This part spreads the end of a robot's tool stem onto the plate of a suction gripper. The plate's upper face is the datum. The plate is 10 mm thick, with a 40 mm bore and six M6 threads on an 82 mm circle. Heads of other screws begin 59 mm from the axis. The stem comes down on the same axis, 38 mm across, and ends 4 mm above the datum. Its end has four M6 threads, 14.5 mm deep, on a 24 mm circle from 45°, and two 6 mm dowels that stand out 6 mm, 13 mm either side of the axis. In a hard stop the joint sees 90 N m of bending and 204 N m of twist. Nothing may stick out under the plate, where the suction bars sit. 300 a year.

Stem and plate must share one axis, so I turn this foot from 6061-T6 with a register on each side. A socket 38.05 mm across and 4 mm deep takes the stem, and a 39.95 mm pilot, 3 mm long, enters the plate.

That leaves 7 mm of metal under the stem. Four M6 × 20 screws come up through it and hold 13 mm in the stem. Their heads end 9 mm below the datum, inside the plate's 10 mm thickness, so nothing sticks out and no counterbore is needed.

The twist goes through the two dowels, at 204 / 0.026 = 7.8 kN each. Their holes are 6.05 mm, so the foot slips on. The disc is 100 mm across and 8 mm thick, which gives the six outer screws 9 mm of edge and stays clear of the neighbouring heads. In bending they carry about 0.7 kN each.

CAD program (CadQuery, mm):

```python
"""Stem foot."""

import cadquery as cq

PILOT_PLAY = 0.05  # off the diameter of a locating spigot
DOWEL_PLAY = 0.05
LEAD_IN = 0.5
CLEARANCE = {3: 3.4, 4: 4.5, 5: 5.5, 6: 6.6, 8: 9, 10: 11, 12: 13.5}


class Screws:
    """A ring of screws: thread, length, how many, on which circle, from which angle."""

    def __init__(self, size, length, count, circle=0, start=0):
        self.size = size
        self.length = length
        self.count = count
        self.circle = circle
        self.start = start


STEM = 38
STEM_FOOT = 100
STEM_FLANGE = 8
STEM_PILOT = 40
STEM_SOCKET = 4
STEM_SPIGOT = 3
STEM_END_SCREWS = Screws(6, 20, 4, 24, 45)  # from below, through the foot
STEM_DOWEL, STEM_DOWELS = 6, (-13, 13)  # between those screws; they carry the stem's twist into the foot
STEM_SCREWS = Screws(6, 16, 6, 82)


def drill_circle(body, screws):
    """Clearance holes on a bolt circle, down through the body."""
    return (
        body.faces(">Z").workplane()
        .polarArray(screws.circle / 2, screws.start, 360, screws.count)
        .hole(CLEARANCE[screws.size])
    )


def make_stem_foot():
    """z from the tool plate."""
    pilot, socket = STEM_PILOT - PILOT_PLAY, STEM + PILOT_PLAY
    spigot = (
        cq.Workplane("XY")
        .circle(pilot / 2).extrude(-STEM_SPIGOT)
        .faces("<Z").edges().chamfer(LEAD_IN)
    )
    foot = (
        cq.Workplane("XY")
        .circle(STEM_FOOT / 2).extrude(STEM_FLANGE)
        .edges("%CIRCLE").chamfer(LEAD_IN)
        .union(spigot)
        .faces(">Z").workplane().hole(socket, STEM_SOCKET)
        .faces(">Z").edges(cq.selectors.RadiusNthSelector(0)).chamfer(0.3)
    )
    foot = drill_circle(foot, STEM_END_SCREWS)
    foot = (
        foot.faces(">Z").workplane()
        .pushPoints([(x, 0) for x in STEM_DOWELS])
        .hole(STEM_DOWEL + DOWEL_PLAY)
    )
    return drill_circle(foot, STEM_SCREWS)


result = make_stem_foot()
```
